A surgical robot arm stands on a cart. This part joins the arm's first rotary drive to the cart's steel plate. Heights are from that plate.
- Plate: 110 mm cable hole in the middle, four M8 threads on a 180 mm circle at 45°, two 6 mm dowels standing 7 mm proud, 180 mm apart at 0° and 180°.
- Drive: 124 mm across, lowered in from above. Its mounting face lies at 81 mm, with a 103.9 mm spigot below it, six M4 screws on a 115 mm circle, the first at 0°, and a 5 mm dowel on that circle at 30°.
- Below that face the drive reaches down another 58 mm, 92 mm across, with leads beside it.
- The turning link starts at 130.5 mm. Its rubber band reaches down to 124 mm, and the band's lip runs on a 131.4 mm diameter there.
- Load: 330 N down, 200 N m tilting, 200 N m twisting.
- 50 a year.

The part is a hollow stand that must hold a drive square and stiff above four bolts. At 50 a year a cored A356 sand casting suits: milling it from solid would turn most of the block to chips, and the large openings at both ends support the core.

The body is 136 mm across and flares to a 200 mm foot, which brings the M8 bolts outside the wall, where a key reaches them. The arm can lean to any side. The worst is in line with two opposite bolts, 180 mm apart, where 200 N m adds about 200 / 0.18 = 1.1 kN to a bolt. Under the heads, 15 mm spot faces leave 13 mm of metal.

Milled seats do the locating: a 124.6 mm bore down to the drive's face, then a 104 mm bore for its spigot. In the foot, one dowel has a round hole and the other an 8 mm slot along the line between them. The slot takes up an error of up to 1 mm in their distance. The top 6.5 mm is milled down for the lip.

The part in CadQuery (millimetres):

```python
"""Arm base."""

import cadquery as cq

CLEAR = {8: 9.0}  # ISO 273 medium
LEAD_IN = 0.5  # chamfer on seats and spigots
SLIP = 0.02  # a side, off a spigot or a bonded shaft

SPLINE_SEAT = -2

# the arm's first drive
OUTER, BOLTS, MOUNT_M, FOOT_T, SPIGOT, CUP_L = 62, 57.5, 4, 9, 52, 34
DOWEL, MOUNT_DOWEL_ANGLE = 5, 30
SENSOR = SPLINE_SEAT - CUP_L  # the front of the torque sensor
SEAT = SENSOR - 4 - FOOT_T  # the drive's mounting face, from the top of the base
SEAT_DEPTH = MOUNT_M + 5

A1_HEIGHT = 150
LONG = 210
SHORT = 190
SHOULDER_HEIGHT = A1_HEIGHT + SHORT
LINK_R = 68
LINK_WALL = 4.5
SEAM = 0.5
NECK_R = 66
BAND_FROM = -6

BASE_TOP, BASE_FOOT_R, BASE_FOOT_T, BASE_BOLTS, BASE_PILOT = SHOULDER_HEIGHT - LONG, 100, 14, 90, 66
BASE_DOWEL_D, BASE_DOWEL_DEPTH, BASE_SLOT_L = 6, 9, 8
SEAT_Z = BASE_TOP + SEAT
SEAT_BACK = SEAT_Z - SEAT_DEPTH


def spun(profile):
    """A sketch of (r, z) revolved about Z."""
    return cq.Workplane("XZ").placeSketch(profile).revolve(360, (0, 0, 0), (0, 1, 0))


def near(r, z):
    return cq.selectors.NearestToPointSelector((r, z, 0))


skin = spun(
    cq.Sketch()
    .polygon([
        (0, 0),
        (BASE_FOOT_R, 0),
        (BASE_FOOT_R, BASE_FOOT_T + 0.5),
        (80, BASE_FOOT_T + 2),
        (LINK_R, 75),
        (LINK_R, BASE_TOP),
        (0, BASE_TOP),
        (0, 0),
    ])
    .vertices(near(BASE_FOOT_R, BASE_FOOT_T + 0.5)).fillet(2).reset()
    .vertices(near(80, BASE_FOOT_T + 2)).fillet(4).reset()
    .vertices(near(LINK_R, 75)).fillet(150).reset()
)

# The cored room between the metal of the seats.
room = spun(
    cq.Sketch()
    .polygon([
        (0, BASE_FOOT_T),
        (80 - LINK_WALL, BASE_FOOT_T),
        (80 - LINK_WALL, BASE_FOOT_T + 2),
        (LINK_R - LINK_WALL, 75),
        (LINK_R - LINK_WALL, BASE_TOP),
        (0, BASE_TOP),
        (0, BASE_FOOT_T),
    ])
    .vertices(near(LINK_R - LINK_WALL, 75)).fillet(150).reset()
).intersect(cq.Workplane("XY").circle(BASE_FOOT_R).extrude(SEAT_BACK))

# The stepped bores of the seats, with a lead-in at each step.
foot_bore = (
    cq.Workplane("XZ")
    .polyline([
        (0, -0.2),
        (BASE_PILOT + LEAD_IN + 0.2, -0.2),
        (BASE_PILOT, LEAD_IN),
        (BASE_PILOT, BASE_FOOT_T + 0.5),
        (0, BASE_FOOT_T + 0.5),
    ])
    .close()
    .revolve(360, (0, 0, 0), (0, 1, 0))
)
drive_bore = (
    cq.Workplane("XZ")
    .polyline([
        (0, BASE_TOP + 0.2),
        (OUTER + 0.3 + LEAD_IN + 0.2, BASE_TOP + 0.2),
        (OUTER + 0.3, BASE_TOP - LEAD_IN),
        (OUTER + 0.3, SEAT_Z),
        (SPIGOT + LEAD_IN, SEAT_Z),
        (SPIGOT, SEAT_Z - LEAD_IN),
        (SPIGOT, SEAT_BACK - 0.5),
        (0, SEAT_BACK - 0.5),
    ])
    .close()
    .revolve(360, (0, 0, 0), (0, 1, 0))
)
neck = (
    cq.Workplane("XY", origin=(0, 0, BASE_TOP + BAND_FROM - SEAM))
    .circle(LINK_R + 10)
    .circle(NECK_R - 0.3)
    .extrude(SEAM - BAND_FROM + 1)
)

base = skin.cut(room).cut(foot_bore).cut(drive_bore).cut(neck)

# The drive's screws, and the dowel that sets its angle in the base.
drive_face = cq.Workplane("XY", origin=(0, 0, SEAT_Z))
base = (
    base.copyWorkplane(drive_face)
    .polarArray(BOLTS, 0, 360, 6)
    .hole(MOUNT_M, SEAT_DEPTH + 1.5)
    .copyWorkplane(drive_face)
    .polarArray(BOLTS, MOUNT_DOWEL_ANGLE, 360, 1)
    .hole(DOWEL, SEAT_DEPTH + 1)
)

# The foot's spot-faced bolt holes, dowel hole and slot.
base = (
    base.copyWorkplane(cq.Workplane("XY", origin=(0, 0, BASE_FOOT_T + 4)))
    .polarArray(BASE_BOLTS, 45, 360, 4)
    .cboreHole(CLEAR[8], 15, 5)
    .copyWorkplane(cq.Workplane("XY"))
    .center(BASE_BOLTS, 0)
    .circle(BASE_DOWEL_D / 2)
    .cutBlind(BASE_DOWEL_DEPTH)
    .copyWorkplane(cq.Workplane("XY"))
    .center(-BASE_BOLTS, 0)
    .slot2D(BASE_SLOT_L, BASE_DOWEL_D + SLIP)
    .cutBlind(BASE_DOWEL_DEPTH)
)
slot_mouth = cq.selectors.BoxSelector(
    (-BASE_BOLTS - 5, -4, -0.1), (-BASE_BOLTS + 5, 4, 0.1), boundingbox=True
)
base = base.edges(slot_mouth).chamfer(LEAD_IN)

result = base
```
